- Houses the knee servo of a small biped's left leg and joins it to the thigh. Datum: the knee's axis and the underside of the servo's flange. The output looks outward.
- Servo: body 22.8 x 12.4, 18.5 deep; flange holes 28 apart; output 5.6 off the case's middle, short end to the rear. Its flat lead leaves that end 13 deep and must get out at the back.
- A plate closes the back at 18.7 deep, with screws 9.4 to the rear, 4.6 up or down, and 20.6 forward. A groove in it, 4.2 wide and 1.2 deep, takes the lead under the case to a slot 15 forward.
- Thigh bar above: underside 7.5 over the axis, 17 long fore and aft, 12 wide. Two pilots in each end, 10.3 over the axis, 5.35 and 13.35 deep.
- Beyond the bar's ends nothing may rise over 12.3: a screw head passes there.
- The shin's fork bar passes at 15.4. It is 12 wide, with inner edges rounded to 1.2, and swings from 40° forward of straight down to 100° rearward.
- Load: 0.18 N m, and 7 N of weight.
- 50 a year.

The thigh bar offers only its two ends for screws, so the cage reaches up and grips it between lugs.

They stand 17.2 mm apart, which leaves 0.2 mm for the bar, and run the full depth of the cage. At stall the joint loads them with 0.18 N m / 17.2 mm = 10.5 N. They are 2.5 mm thick and end 12.2 mm over the axis, just under the passing screw head. That leaves only 0.8 mm of material above the 2.2 mm holes, which is a weak spot; the bar's seat on the cage takes the weight itself. The other weak spot is under the front lug, which stands on the 1.1 mm wall over the pocket. That wall spans 23.8 mm and is 18.7 wide, and the lug's pull bends it with 37 N mm at its front end: 37 N mm / 3.8 mm³ = 10 MPa, well under the 40 or so that printed PETG bears.

The cage is 36.6 x 15 x 18.7 mm, with 1.1 mm side walls and 6.4 mm ends for the screws. Its rear corners sweep 14.2 mm and clear the shin's bar by 1.2. The front end reaches 23.9 mm, and there the gap is tightest: with the shin fully forward, the bar stops 0.9 mm under it. A chute in the rear wall lets the lead slide in with the servo, loop round and run out under the case, in the plate's groove.

It is PETG, printed with pocket and pilots upright, so they need no support.

The model, in FreeCAD:

```python
"""Left knee cage. The thigh stands on its +y side, and +x is the rear. The knee's axis is z, and the underside of the servo's flange lies at z = 5."""

import FreeCAD as App
import Part
from FreeCAD import Vector

SERVO_L, SERVO_W, SERVO_DEEP = 22.8, 12.4, 18.5
SERVO_OFFSET = 5.6  # from the output to the middle of the case
SERVO_END = SERVO_L / 2 - SERVO_OFFSET
FLANGE_PITCH = 28
LEAD_EXIT = 13
PILOT = 1.6
CLEAR = 2.2
FIT = 0.2
LEAD_IN = 0.3
SEAT = 5
CAGE_L, CAGE_W, CAGE_DEEP, CAGE_R = 36.6, 15, SERVO_DEEP + FIT, 1.5
CAGE_BACK = SEAT - CAGE_DEEP
POCKET_L, POCKET_W = 23.8, SERVO_W + 2 * FIT
FLANGE_HOLES = [(-SERVO_OFFSET + k * FLANGE_PITCH / 2, 0) for k in (1, -1)]  # pitch of the MG90S flange
PLATE_PITCH = 30
CAGE_PILOT_DEEP = 7.6
SIGHT_HOLE, PLATE_ASIDE = PLATE_PITCH / 2 - SERVO_OFFSET, 4.6  # the plate's hole at the short end looks onto the lead's loop
PLATE_HOLES = [(SIGHT_HOLE, PLATE_ASIDE), (SIGHT_HOLE - PLATE_PITCH, 0)]  # so that end's screw stands beside it
LEAD_AT = 15
LEAD_WAY_W, LEAD_WAY_H, LEAD_CHUTE = 4.2, 1.4, 0.4  # the lead loops round in the cage's end and runs under the case to the slot
LEAD_R = (SERVO_DEEP + LEAD_WAY_H / 2 - LEAD_EXIT) / 2
ROOT = 21
BAR_T = 5.6
BAR_AT = ROOT - BAR_T / 2
EAR_PITCH = 8
LUG_T, LUG_AT, LUG_H = 2.5, 8.6, 4.7  # with the thigh fully raised, the lugs pass just in front of the head of the hip roll's centre screw
THIGH = ROOT + CAGE_W / 2
BEVEL = 0.6
X, Y, Z = Vector(1, 0, 0), Vector(0, 1, 0), Vector(0, 0, 1)


def edges_along(shape, axis):
    return [e for e in shape.Edges if abs(e.tangentAt(e.FirstParameter).dot(axis)) > 0.9999]


def cage_block():
    block = Part.makeBox(CAGE_L, CAGE_W, CAGE_DEEP, Vector(-SERVO_OFFSET - CAGE_L / 2, -CAGE_W / 2, CAGE_BACK))
    return block.makeFillet(CAGE_R, edges_along(block, Z))


def lead_room(width):
    """Where a servo's lead loops round at the case's end and runs back under it."""
    floor, turn = SEAT - SERVO_DEEP - LEAD_WAY_H, LEAD_R + LEAD_WAY_H / 2
    loop = Part.makeBox(SERVO_END + turn, width, 2 * turn, Vector(0, -width / 2, floor))
    loop = loop.makeFillet(LEAD_R, [e for e in edges_along(loop, Y) if e.CenterOfMass.x > SERVO_END])
    run = Part.makeBox(LEAD_AT, width, LEAD_WAY_H, Vector(-LEAD_AT, -width / 2, floor))
    return loop.fuse(run).removeSplitter()


def cage():
    """A servo's cage about its joint: the output looks along +z, the short end along +x."""
    pocket = Part.makeBox(POCKET_L, POCKET_W, CAGE_DEEP, Vector(-SERVO_OFFSET - POCKET_L / 2, -POCKET_W / 2, CAGE_BACK))
    pocket = pocket.makeChamfer(BEVEL, [e for e in edges_along(pocket, Z) if e.CenterOfMass.x < -SERVO_OFFSET])  # strengthens the corner where the front lug's pull bends the wall most; in like cages that are printed on end, it also shortens the bridge
    part = cage_block().cut(pocket)
    rims = [
        e for e in edges_along(part, X)
        if abs(e.CenterOfMass.z - SEAT) < 1e-4 and abs(abs(e.CenterOfMass.y) - POCKET_W / 2) < 1e-4
    ]
    part = part.makeChamfer(LEAD_IN, rims)
    # the lead's root slides down this chute as the servo goes in
    chute = Part.makeBox(POCKET_L / 2 - SERVO_OFFSET + LEAD_CHUTE, LEAD_WAY_W, CAGE_DEEP, Vector(0, -LEAD_WAY_W / 2, CAGE_BACK))
    part = part.cut(chute).cut(lead_room(LEAD_WAY_W))
    pilots = {(x, k * y) for x, y in PLATE_HOLES for k in (1, -1)}  # on both sides, so that one plate serves left and right
    holes = [Part.makeCylinder(PILOT / 2, CAGE_PILOT_DEEP, Vector(x, y, SEAT), -Z) for x, y in FLANGE_HOLES]
    holes += [Part.makeCylinder(PILOT / 2, CAGE_PILOT_DEEP, Vector(x, y, CAGE_BACK), Z) for x, y in sorted(pilots)]
    return part.cut(holes).removeSplitter()


CAGE_MID = SEAT - CAGE_DEEP / 2
LUG_SCREWS = [CAGE_MID + k * EAR_PITCH / 2 for k in (1, -1)]

lugs = []
for k in (1, -1):
    lug = Part.makeBox(LUG_T, LUG_H, CAGE_DEEP, Vector(k * (LUG_AT + LUG_T / 2) - LUG_T / 2, CAGE_W / 2, CAGE_BACK))
    lugs.append(lug.makeChamfer(LEAD_IN, [e for e in edges_along(lug, Z) if e.CenterOfMass.y > CAGE_W / 2 + LUG_H / 2]))
part = cage().fuse(lugs).removeSplitter()
screws = [Part.makeCylinder(CLEAR / 2, CAGE_L, Vector(-CAGE_L / 2, THIGH - BAR_AT, z), X) for z in LUG_SCREWS]

result = part.cut(screws).removeSplitter()
Part.show(result)
```
